- Joins a chair's back post to its arm: fast in the post, sliding in a slot in the arm.
- Measured outward from the post's outer face: a 1.6 mm washer; the arm's face at 2 mm; a steel plate from 2 to 5 mm, with a slot 8.5 mm wide; then a groove 14 mm wide, with its floor at 8.5 mm.
- The post is wood, 22 mm thick. In its inner face is a sink 18.5 mm across and 3.6 mm deep, for a second 1.6 mm washer and whatever secures the stud. Nothing may stand out of it.
- Both washers have 6.4 mm bores.
- The plate pulls sideways on the stud with up to 310 N.
- It must never be lost or work loose, and fixing it must not jam the slide.
- 600 a year.

A screw and nut could loosen with every fold, so this is a shoulder rivet, turned from mild steel bar and peened once. The 6 mm shank passes through both washers and 18.4 mm of wood, 21.6 mm in all. Its tail spreads to a dome 10 mm across and 2 mm high, which just fills the sink. Before peening, the tail is about 2.9 mm longer to supply that metal.

The 8 mm neck makes the shoulder that bears on the outer washer. The peening force therefore clamps the post and never reaches the slot plate. The neck is 3.9 mm long, 0.5 mm more than the gap and plate need, so the slide stays free.

The head is 13 mm across and 2 mm thick. It is too wide for the slot and clears the groove's floor by 1 mm.

The pull acts 3.5 mm from the post and bends the shank to about 51 MPa, far below the steel's 235 MPa yield.

The model, in OpenSCAD:

```openscad
// Stud. A shoulder rivet, with its shoulder on z = 0; before peening, its tail is longer by the peened head's volume.

$fn = 96;
eps = 0.01;

STOCK = 22;
SIDE_GAP = 2;
LEAD_IN = 1;
PLATE = 3;
STUD_D = 6;
STUD_NECK_D = 8;
STUD_PLAY = 0.5;
STUD_HEAD_D = 13;
STUD_HEAD = 2;
PEEN_D = 10;
PEEN = 2;
STUD_WASHER = [6.4, 18, 1.6]; // ISO 7093 M6; the stud clamps the post between two of them
STUD_SINK = 3.6;

STUD_SHANK = STOCK - STUD_SINK + 2 * STUD_WASHER[2]; // through the post and both washers
STUD_NECK = SIDE_GAP - STUD_WASHER[2] + PLATE + STUD_PLAY; // through the slot plate
peened = true;

function dome_volume(d, height) = PI * height * (3 * pow(d / 2, 2) + pow(height, 2)) / 6;

// a peened tail only sinks into its head
spare = peened ? eps : dome_volume(PEEN_D, PEEN) / (PI * pow(STUD_D / 2, 2));

module dome(d, height) {
    r = (pow(d, 2) / 4 + pow(height, 2)) / (2 * height);
    a = atan2(height, d / 2); // half the arc from the crown to the rim
    steps = 24;
    rotate_extrude()
        polygon(concat(
            [[0, 0], [0, height]],
            [for (i = [1 : steps - 1])
                let (t = 2 * a * i / steps)
                [r * sin(t), height - r + r * cos(t)]],
            [[d / 2, 0]]
        ));
}

module stud() {
    // head
    translate([0, 0, STUD_NECK])
        hull() {
            cylinder(d = STUD_HEAD_D, h = STUD_HEAD - LEAD_IN);
            cylinder(d = STUD_HEAD_D - 2 * LEAD_IN, h = STUD_HEAD);
        }

    // neck
    cylinder(d = STUD_NECK_D, h = STUD_NECK + eps);

    // shank
    translate([0, 0, -STUD_SHANK - spare])
        cylinder(d = STUD_D, h = STUD_SHANK + spare + eps);

    if (peened)
        translate([0, 0, -STUD_SHANK])
            rotate([180, 0, 0])
                dome(PEEN_D, PEEN);
}

stud();
```
